At the wrist end of a robot's belt drive, a pulley turns the input shaft of the bend reducer, at up to 5,600 rpm and with up to 3.8 N m either way.

Take the outer face of the shaft's last ball bearing as zero. The bearing is 15 x 28 mm, its inner ring is 19.2 mm across there, and the pulley has to clamp that ring. The standing housing round it is 36 mm across and flush with zero. The shaft continues at 10 mm diameter to 6.7 mm, with a 3 x 3 x 7 mm key and an M4 thread in its end, for a screw with a 14 x 1 mm washer.

An HTD 5M belt, 9 mm wide, runs from 1.5 to 10.5 mm. The motor's pulley has 20 teeth and both rims; the speeds are equal. A cover stands at 12.5 mm. Yearly need: 1,500.

The motor's pulley already guides the belt, so this one has no rims: just 20 teeth, 30.69 mm over the tips and 10 mm long. Without rims the belt slides on from the side.

The hub begins with a collar 19 mm across and 1 mm high. It touches only the bearing's inner ring and holds the toothed body 1 mm off the standing housing. The 10 mm bore is 7 mm long, 0.3 mm more than the shaft, so the end screw clamps pulley and ring together. Washer and screw head lie in an 18 mm recess, and the whole pulley ends at 11 mm, 1.5 mm under the cover.

The short hub makes the key the hard spot. 3.8 N m at 5 mm radius is 760 N, on about 5.5 x 1.2 mm beside the key's round end: 115 MPa, reversing. That is why I take 7075-T6, which gives the keyway more in hand than a softer alloy. The blank is turned, the grooves milled, the keyway broached, and the surface anodised.

CAD program (build123d, mm):

```python
"""Bend pulley. Levels count from the motor's flange: the bearing's outer face, the brief's zero, lies at z = 14.5."""

import math
from collections import namedtuple
from build123d import *

Shaft = namedtuple("Shaft", "axis start outside inside", defaults=((),))  # steps: (diameter, level at which it ends)


def polar(r, angle, centre=(0, 0)):
    return centre[0] + r * math.cos(math.radians(angle)), centre[1] + r * math.sin(math.radians(angle))


def oblong(u0, u1, v0, v1, r=0):
    return [(u0, v0, r), (u1, v0, r), (u1, v1, r), (u0, v1, r)]


BELT_PITCH = 5
B_BELT = (20, 20, 900)


def pitch_d(teeth):
    return teeth * BELT_PITCH / math.pi


def tip_d(teeth):
    return round(pitch_d(teeth) - 1.14, 2)  # HTD 5M


GROOVE_R, GROOVE_DEPTH, GROOVE_FLARE, GROOVE_TIP_R = 1.65, 2.16, 6, 0.5  # HTD 5M groove
TEETH_AT = (15.5, 25.5)  # pulleys, from their motor's flange
PULLEY_SEAT, PULLEY_HUB, KEY = (14.5, 21.5), 10, (3, 7)  # driven pulleys: hub's two faces, bore; key's width and length
KEYWAY = (KEY[0], PULLEY_HUB / 2 + 1.4)


def groove(teeth):
    """A groove along +x: round root, flared flanks, rounded tips."""
    tip, flare = tip_d(teeth) / 2, math.radians(GROOVE_FLARE)
    apex, land = tip - GROOVE_DEPTH + GROOVE_R - GROOVE_R / math.sin(flare), math.sqrt(tip ** 2 - (0.4 * BELT_PITCH) ** 2)
    half = (land - apex) * math.tan(flare)
    return [(land, 0.46 * BELT_PITCH), (land, half, GROOVE_TIP_R), (apex, 0, GROOVE_R), (land, -half, GROOVE_TIP_R), (land, -0.46 * BELT_PITCH), (tip + 3, 0)]


def keyway(width, reach):
    return oblong(0, reach, -width / 2, width / 2)


BEND_PULLEY = (B_BELT[1], Shaft("Z", PULLEY_SEAT[0], [(19, TEETH_AT[0]), (tip_d(B_BELT[1]), TEETH_AT[1])], [(PULLEY_HUB, PULLEY_SEAT[1]), (18, TEETH_AT[1])]), keyway(*KEYWAY))
ADD = Mode.ADD
CUT = Mode.SUBTRACT


def spot(axis, level, at=(0, 0)):
    u, v = at[:2]
    return Vector({"X": (level, u, v), "Y": (u, level, v), "Z": (u, v, level)}[axis[-1]])


def across(axis, level=0):
    return {"X": Plane.YZ.offset(level), "Y": Plane.XZ.offset(-level), "Z": Plane.XY.offset(level)}[axis[-1]]


def rounded(corners):
    """For each corner of an outline: where its arc starts, the arc's middle, where it ends, and its radius (negative if clockwise)."""
    arcs = []
    for before, here, after in zip(corners[-1:] + corners[:-1], corners, corners[1:] + corners[:1]):
        p, r = Vector(*here[:2]), here[2] if len(here) > 2 else 0
        a, b = (Vector(*before[:2]) - p).normalized(), (Vector(*after[:2]) - p).normalized()
        if not r:
            arcs.append((p, p, p, 0))
            continue
        half = math.acos(a.dot(b)) / 2
        arcs.append((p + a * (r / math.tan(half)), p + (a + b).normalized() * (r / math.sin(half) - r), p + b * (r / math.tan(half)), math.copysign(r, b.cross(a).Z)))
    return arcs


def outline(corners):
    arcs, edges = rounded(list(corners)), []
    for (start, middle, end, r), following in zip(arcs, arcs[1:] + arcs[:1]):
        if r:
            edges.append(Edge.make_three_point_arc(start, middle, end))
        edges.append(Edge.make_line(end, following[0]))
    face = Face(Wire(edges))
    return face if face.normal_at().Z > 0 else -face


def prism(axis, shape, start, end, mode=ADD, edges=(0, 0), draft=0):
    """Extrudes an outline from one level to another, narrowing by the draft, with the edges of its two ends rounded."""
    face = across(axis, start) * (outline(shape) if isinstance(shape, list) else shape)
    way = spot(axis, math.copysign(1, end - start))
    with BuildPart() as feature:
        extrude(face if face.normal_at().dot(way) > 0 else -face, abs(end - start), dir=way, taper=draft)
        for r, which in zip(edges, (0, -1)):
            if r:
                fillet(feature.faces().sort_by(Axis((0, 0, 0), way))[which].edges(), r)
    add(feature.part, mode=mode)


def revolved(axis, profile):
    way, side = spot(axis, 1), spot(axis, 0, polar(1, 187))
    return Solid.revolve(Plane((0, 0, 0), side, side.cross(way)) * outline(profile), 360, Axis((0, 0, 0), way))


def turned(axis, profile, spots=((0, 0),), mode=ADD):
    """Revolves a half section of (radius, level) about the axis."""
    with Locations(*(spot(axis, 0, at) for at in spots)):
        add(revolved(axis, profile), mode=mode)


def stepped(start, steps, inside=False):
    """The (radius, level) line of a shaft's outside or bore, with a chamfer on each edge that stands out."""
    line, sign = [], -1 if inside else 1
    for k, (d, end) in enumerate(steps):
        for level, other, way in ((start, k - 1, 1), (end, k + 1, -1)):
            drop = sign * (d - steps[other][0]) / 2 if 0 <= other < len(steps) else 9
            edge = 0.3 if drop >= 1 and end - start >= 2 else 0
            line += [(d / 2 - sign * edge, level), (d / 2, level + way * edge)][::way] if edge else [(d / 2, level)]
        start = end
    return line


def shaft(sizes, at=(0, 0)):
    bore = stepped(sizes.start, sizes.inside, True) if sizes.inside else [(0, sizes.start), (0, sizes.outside[-1][1])]
    turned(sizes.axis, stepped(sizes.start, sizes.outside) + bore[::-1], [at])


def pulley(teeth, blank, broached):
    with BuildPart() as part:
        shaft(blank)
        with BuildSketch(Plane.XY.offset(TEETH_AT[0])):
            with PolarLocations(0, teeth):
                add(outline(groove(teeth)))
        extrude(amount=TEETH_AT[1] - TEETH_AT[0], mode=CUT)
        prism("Z", broached, blank.start, blank.outside[-1][1], CUT)
    return part.part


result = pulley(*BEND_PULLEY)
```
